A buffer lies in the floor beyond each rail's end of a pallet cart. It needs a lid that people and hand pallet trucks can cross. Sizes run from the rail's end (x), the groove's middle (y) and the floor (z, up).

- The steel case below is 716 long and 168 wide, with its top at z -6.35. Concrete is poured up to it.
- Its cavity is 118 wide from x 25 to 360, then 102 wide to x 691.
- M6 threads in the case: x 40, 358 and 676, at y ±70.
- A 12.7 thick horn under the cart reaches 24 deep into a 23 wide groove, and pushes a ram from x 25 to x 190.
- The resting ram fills x 25 to 195, with its top at z -7.9.
- Wheel load 2.5 kN; nothing may stand above the floor.
- The lid comes off for cleaning. 24 a year.

The case leaves 6.35 mm up to the floor, so the lid is a flat S235 plate of that thickness, laser-cut 1 mm inside the case's outline. Over the 118 mm cavity a 2.5 kN wheel gives 74 N m. With 100 mm of plate working, that is 110 MPa.

The horn needs a way in. A 23 mm slot carries the groove on to x 195, which is 5 mm past the horn's last position and level with the back of the resting ram, so from x 25 on the ram covers the slot from below. The 1.6 mm between ram and lid still lets grit in. The lips beside the slot overhang the case by 47.5 mm. If one lip took the whole wheel at its edge it would see about 177 MPa, still under yield.

Six countersunk M6 screws keep their heads out of the way of wheels and feet. Their holes are drilled and sunk after cutting. The upper edges get a 0.3 mm chamfer.

A lid with the case's full outline couldn't be counted on to come off: it would fill the recess between concrete and rail end with no gap, and there would be nothing to lift it by. So this one is 1 mm smaller all round, 714 x 166, and has two M8 holes at x 640, y ±70, drilled and tapped after cutting. With the six M6 screws out, two fully threaded M8 x 40 screws jack it up here off the case's solid rim, by over 30 mm, which is enough to get a hand under its end. M8 x 6 set screws keep these threads clean in between; turned down to the case, they end 0.35 mm below the floor.

CAD program (build123d, mm):

```python
"""Buffer lid. Its top, z = 0, is level with the floor, and its slot carries the groove on."""

from build123d import *

SIDES = (-1, 1)  # either side of the groove
CLEAR = {4: 4.5, 5: 5.5, 6: 6.6, 8: 9, 10: 11, 12: 13}  # clearance holes
COUNTERSINK = {6: 13.44}  # ISO 10642
GROOVE = 23
BUFFER_W = 168
BUFFER_WALL = 25
BUFFER_LID_T = 6.35
BUFFER_RAM_L = 170
BUFFER_PAD_L = 500
BUFFER_PRELOAD = 4
RAM_BACK = BUFFER_WALL + BUFFER_RAM_L
PAD_BACK = RAM_BACK + BUFFER_PAD_L - BUFFER_PRELOAD
BUFFER_L = PAD_BACK + BUFFER_WALL
BUFFER_SCREWS = [(x, side * 70) for x in (40, BUFFER_L / 2, BUFFER_L - 40) for side in SIDES]
LID_GAP = 1  # all round, to the concrete and the rail's end
LID_JACKS = [(640, side * 70) for side in SIDES]  # over the case's solid rim


def rounded(w, h, r, at=(0, 0)):
    with BuildSketch() as outline:
        with Locations(at):
            RectangleRounded(w, h, r)
    return outline.sketch


with BuildPart() as lid:
    extrude(rounded(BUFFER_L - 2 * LID_GAP, BUFFER_W - 2 * LID_GAP, 5, (BUFFER_L / 2, 0)), -BUFFER_LID_T)
    extrude(rounded(2 * RAM_BACK, GROOVE, 4), -BUFFER_LID_T, mode=Mode.SUBTRACT)
    chamfer(lid.edges().group_by(Axis.Z)[-1], 0.3)
    with Locations(*BUFFER_SCREWS):
        CounterSinkHole(CLEAR[6] / 2, COUNTERSINK[6] / 2, counter_sink_angle=90)
    with Locations(*LID_JACKS):
        Hole(8 / 2)  # tapped M8, drawn at the thread's full diameter

result = lid.part
```
